The axle of a drum pedal joins a chain cam, a beater holder and a return-spring sleeve, and rocks through about 60° a stroke. Measured outboard from the inboard face of the first bearing, two ball bearings of 10 mm bore sit at 0 to 6 and 26.5 to 32.5 mm; their inner rings are 13.8 mm outside. The sleeve, bored 10 mm, covers 32.5 to 55 mm and is locked by an M4 set screw at 49.5 mm. Inboard, the holder lies from -5.5 to -19.5 mm and the cam from there to -36.5 mm, both with hexagonal bores 12.05 mm across flats. The chain pulls 203 N at -27 mm and puts up to 6.7 Nm between cam and holder. The axle must stop against the first bearing so that it cannot move outboard. Yearly need: 30,000.

Torque passes between two hubs with hexagonal bores, so I start from hexagon bar, 12 mm across flats, in C45. The inboard end then needs no machining on its sides. The rest is turned in one holding, so the bearing seats run true to each other, and the axle is nickel plated.

One journal of 9.98 mm serves both bearings and the sleeve, which all slide on from the same end. Bending is worst at the first bearing's centre: 203 N × 30 mm = 6.1 Nm, or 62 MPa in that diameter.

The hexagon is 13.86 mm over its corners, slightly more than the inner ring. A collar 11.8 mm in diameter and 0.5 mm long therefore stands between them and touches only the ring. A flat 6 mm long, 4.1 mm from the axis, gives the sleeve's set screw a seat. The outboard end steps down to an 8 mm stub, and the whole axle is 100 mm long.

CAD program (CadQuery, mm):

```python
"""Axle. z runs outboard along its axis, and the inboard face of the first bearing lies at z = 27 (BOSS_X)."""

import math

import cadquery as cq

BOSS_X = 27
BEARING_BORE = 10
HEX = 12
AXLE_X, STUB_D, STUB_X, COLLAR_D, COLLAR_L = (-9.5, 90.5), 8, 81, 11.8, 0.5
FLAT_X, FLAT_W, FLAT_R = 76.5, 6, 4.1  # the sleeve is pushed home against the bearing and locked on this flat

JOURNAL = BEARING_BORE - 0.02
AXLE_PROFILE = [(COLLAR_D / 2, BOSS_X - COLLAR_L), (COLLAR_D / 2, BOSS_X), (JOURNAL / 2, BOSS_X), (JOURNAL / 2, STUB_X - 0.5), (JOURNAL / 2 - 0.5, STUB_X),
                (STUB_D / 2, STUB_X), (STUB_D / 2, AXLE_X[1] - 0.7), (STUB_D / 2 - 0.7, AXLE_X[1])]

shaft = (
    cq.Workplane("XZ")
    .polyline([(0, BOSS_X - COLLAR_L), *AXLE_PROFILE, (0, AXLE_X[1])])
    .close()
    .revolve(360, (0, 0, 0), (0, 1, 0))
)

flat = cq.Workplane("XY", origin=(0, FLAT_R, FLAT_X)).box(JOURNAL, JOURNAL, FLAT_W, centered=(True, False, True))

axle = (
    cq.Workplane("XY", origin=(0, 0, AXLE_X[0]))
    .polygon(6, HEX / math.cos(math.pi / 6))
    .extrude(BOSS_X - COLLAR_L - AXLE_X[0])
    .union(shaft)
    .cut(flat)
)

result = axle
```
